We need the weighing pan for a top-loading laboratory balance, 4,000 a year. Vessels up to 150 mm across the foot stand on it, with 2.2 kg at most, and somebody will sooner or later lean on it with 200 N at any point.

It lies loose on a round plastic support. Take the support's flat top as the datum. The support measures 177.0 mm across there, has a 3.5 mm edge radius, and widens to 177.5 mm at its lower edge, 15.2 mm down. The pan must not slide off sideways, yet the user lifts it away by hand for washing in water or 70% ethanol.

A wire spring, 4 mm across, presses the middle of its underside with about 0.6 N, to carry static away. A fixed plate lies 17.4 mm below the datum. An off-centre load can lower the edge by an estimated 1.8 mm, and the pan must never touch that plate.

Stainless 304 stands up to water and ethanol, and its bare surface conducts, so the spring can discharge it. A plastic or painted pan would hold the charge.

The pan is a shallow dish drawn from 0.8 mm sheet. The sheet can be thin because the support carries it almost to the edge, so a 200 N hand has little free span to bend. It weighs about 25 cm³ x 7.9 g/cm³ = 0.2 kg.

At 180 mm across with a 4 mm edge radius it leaves a flat of 172 mm, enough for a 150 mm foot. The inside of that radius is 3.2 mm, four sheet thicknesses, which the steel draws without tearing.

The rim is 12 mm high and 178.4 mm across inside. It surrounds the support with about 0.5 mm to spare on each side at its lower edge, so the pan stays centred but lifts straight off. That edge ends 6.2 mm above the fixed plate. It is left open, since a rolled edge would trap liquid. Trimmed sheet left square there can cut the fingers that lift and wash the pan, so both corners of that edge are broken by 0.2 mm all round, which leaves 0.4 mm of the sheet flat between them.

The model, in CadQuery:

```python
"""Pan. The datum, the support's flat top, lies at z = 92.2."""

import cadquery as cq

PAN_D, PAN_TOP, PAN_RIM, PAN_T, PAN_R = 180, 93, 12, 0.8, 4
PAN_EDGE = 0.2  # breaks both corners of the rim's lower edge, where fingers grip


def dish(r, top, low, corner):
    """A full disc with its upper edge rounded."""
    return (
        cq.Workplane("XY", origin=(0, 0, low))
        .circle(r)
        .extrude(top - low)
        .faces(">Z")
        .edges()
        .fillet(corner)
    )


pan = dish(PAN_D / 2, PAN_TOP, PAN_TOP - PAN_RIM, PAN_R).cut(
    dish(PAN_D / 2 - PAN_T, PAN_TOP - PAN_T, PAN_TOP - PAN_RIM, PAN_R - PAN_T)
)
pan = pan.faces("<Z").edges().chamfer(PAN_EDGE)

result = pan
```
